This is the pedestal under a robot arm's first joint. Datum: centre of its sole, angles from the x axis.

Below is a steel plate with four M8 threads on a 170 mm circle at 45°, 135°, 225° and 315°, and two 8 mm dowels standing 9 mm proud on the same circle at 0° and 180°. Above, the joint's fixed spigot, 135.9 mm across, must seat 80.7 mm over the sole. It has 18 radial M4 threads 6 mm above its end, every 20° from 10°, except that the first is at 15°. The turning housing, 149 mm across, starts 14 mm above that seat. A 1.5 mm rubber band will cover the screws, flush with 148 mm.

The supply socket needs an M16 × 1.5 hole and a 19 mm flat at 90°. Its leads run up the middle. Peak moment 330 N m. 300 a year.

The shape is round and hollow, so it is turned from thick 6061-T6 tube. A 190 mm skirt covers the bolt circle and sweeps in to 148 mm under the joint. The 129 mm bore leaves a ledge for the spigot and an open way for the leads.

The collar above is 136 mm inside, 145 mm outside and 13 mm high, 1 mm clear of the turning housing. Its 18 countersunk holes match the spigot, odd one included. At 330 N m it sees under 10 MPa, even with the holes counted at full head width.

Four pockets, open to the side, let the M8 screws in below the joint; their heads seat 15.5 mm up. The worst screw carries 330 / 0.17 = 1.9 kN. One dowel seat is round and the other a slot pointing at it, so small errors in spacing don't jam. The socket's M16 × 1.5 hole has a 20 mm flat, 12 mm above the sole.

The part in CadQuery (millimetres):

```python
"""Foot. One dowel places it, in a round seat; the other only clocks it, in a slot."""

import math
import cadquery as cq

SHOULDER_HEIGHT = 180.7
BAND_T = 1.5
SLIDE_GAP = 1
ODD_SCREW = 5  # one screw of each coupling stands so many degrees off the pitch, so that it goes together one way only
CLEAR = {2.5: 2.9, 3: 3.4, 4: 4.5, 5: 5.5, 6: 6.6, 8: 9, 12: 13, 16: 17}
SUNK = 0.25  # countersunk heads lie this far under a round face

HOUSING_D = 149
GAP = 14  # from the output face to the shoulder of the next port
COLLAR_WALL = 4.5
COUPLING_M, COUPLING_COUNT, COUPLING_HEIGHT = 4, 18, 6  # its radial screws: size, count, height over the collar's root
PORT_D = HOUSING_D - 1
COLLAR_D = PORT_D - 2 * BAND_T
COLLAR = GAP - SLIDE_GAP
SPIGOT_D = COLLAR_D - 2 * COLLAR_WALL
THROAT_D = SPIGOT_D - 4

BASE_OUT = 86  # how far the base joint's output face lies from where the two axes cross
FOOT_D, FOOT_SKIRT, FOOT_PCD, FOOT_HOLE, FOOT_POCKET, FOOT_BOLT_SEAT = 190, 22, 170, 8.5, 24, 15.5
FOOT_H = SHOULDER_HEIGHT - BASE_OUT - GAP
FOOT_BOLTS, DOWEL_D = (45, 135, 225, 315), 8  # degrees round the base
FOOT_SEAT, FOOT_SEAT_DEPTH, SEAT_LEAD = DOWEL_D + 0.02, 10, 0.5  # the dowels' seats in the sole, and their lead-in
SLOT_RUN, SLOT_PLAY = 2, 0.03  # the second dowel stands in a slot that points at the first: its room along and across
INLET_ANGLE, INLET_Z, INLET_THREAD = 90, 12, 16  # the arm cable's socket


def turned(*corners):
    """A round piece, from half its section through corners (diameter, z)."""
    points = [(d / 2, z) for d, z in corners]
    return cq.Workplane("XZ").polyline(points).close().revolve(360, (0, 0, 0), (0, 1, 0))


def about_z(piece, angle):
    return piece.rotate((0, 0, 0), (0, 0, 1), angle)


def polar(r, angle):
    return r * math.cos(math.radians(angle)), r * math.sin(math.radians(angle))


def countersink(m, depth):
    """What a countersunk hole for an ISO 10642 screw takes away."""
    head = 2.24 * m
    return turned((0, -depth), (CLEAR[m], -depth), (CLEAR[m], (CLEAR[m] - head) / 2), (head + 0.8, 0.4), (0, 0.4))


def dowel_slot(d, depth):
    """What the slot for a dowel takes away, along x and over the sole, with its lead-in."""
    sole = cq.Workplane("XY", origin=(-FOOT_PCD / 2, 0, 0))
    across = d + SLOT_PLAY
    mouth = across + 2 * SEAT_LEAD
    lead = sole.slot2D(SLOT_RUN + mouth, mouth).extrude(SEAT_LEAD, taper=45)
    return lead.union(sole.slot2D(SLOT_RUN + across, across).extrude(depth))


def foot_pocket(r, reach=30):
    """The flared pocket over a base bolt on the x axis: its outline from one side, round the bolt, to the other."""
    x, (dx, dy) = FOOT_PCD / 2, polar(r, 120)
    ex, ey = polar(reach, 30)
    return [(x + dx + ex, dy + ey), (x + dx, dy), (x - r, 0), (x + dx, -dy), (x + dx + ex, -dy - ey)]


foot = turned(
    (FOOT_D, 0), (FOOT_D, FOOT_SKIRT), (PORT_D, FOOT_H - 3), (PORT_D, FOOT_H), (COLLAR_D, FOOT_H),
    (COLLAR_D, FOOT_H + COLLAR),
    (SPIGOT_D, FOOT_H + COLLAR), (SPIGOT_D, FOOT_H), (THROAT_D - 3, FOOT_H), (THROAT_D - 3, 0),
)
foot = foot.edges().filter(lambda e: abs(e.Center().z - FOOT_SKIRT) < 0.01).fillet(40)
foot = foot.faces("<Z").edges().chamfer(1)
foot = foot.faces(">Z").edges(cq.selectors.RadiusNthSelector(0)).chamfer(0.4)

# The heads of the coupling's radial screws. They keep 1.5 hole diameters from the collar's free edge.
screw = (
    countersink(COUPLING_M, COLLAR_WALL + 1)
    .rotate((0, 0, 0), (0, 1, 0), 90)
    .translate((COLLAR_D / 2 - SUNK, 0, FOOT_H + COUPLING_HEIGHT))
)
for k in range(COUPLING_COUNT):
    foot = foot.cut(about_z(screw, 360 * (k + 0.5) / COUPLING_COUNT + ODD_SCREW * (k == 0)))

a, b, c, d, e = foot_pocket(8)
pocket = (
    cq.Workplane("XY", origin=(0, 0, FOOT_POCKET))
    .moveTo(*b)
    .threePointArc(c, d)
    .lineTo(*e)
    .lineTo(*a)
    .close()
    .extrude(FOOT_H)
)
for angle in FOOT_BOLTS:
    foot = foot.cut(about_z(pocket, angle))
foot = (
    foot.copyWorkplane(cq.Workplane("XY", origin=(0, 0, FOOT_POCKET)))
    .pushPoints([polar(FOOT_PCD / 2, angle) for angle in FOOT_BOLTS])
    .cboreHole(FOOT_HOLE, 14, FOOT_POCKET - FOOT_BOLT_SEAT)
)

round_seat = turned(
    (0, 0), (FOOT_SEAT + 2 * SEAT_LEAD, 0), (FOOT_SEAT, SEAT_LEAD), (FOOT_SEAT, FOOT_SEAT_DEPTH), (0, FOOT_SEAT_DEPTH)
)
foot = foot.cut(round_seat.translate((FOOT_PCD / 2, 0, 0)))
foot = foot.cut(dowel_slot(DOWEL_D, FOOT_SEAT_DEPTH))

inlet = cq.Workplane("YZ", origin=(FOOT_D / 2 - 1, 0, INLET_Z))
foot = foot.cut(about_z(inlet.circle(INLET_THREAD / 2).extrude(-32), INLET_ANGLE))
foot = foot.cut(about_z(inlet.circle(10).extrude(3), INLET_ANGLE))

result = foot
```
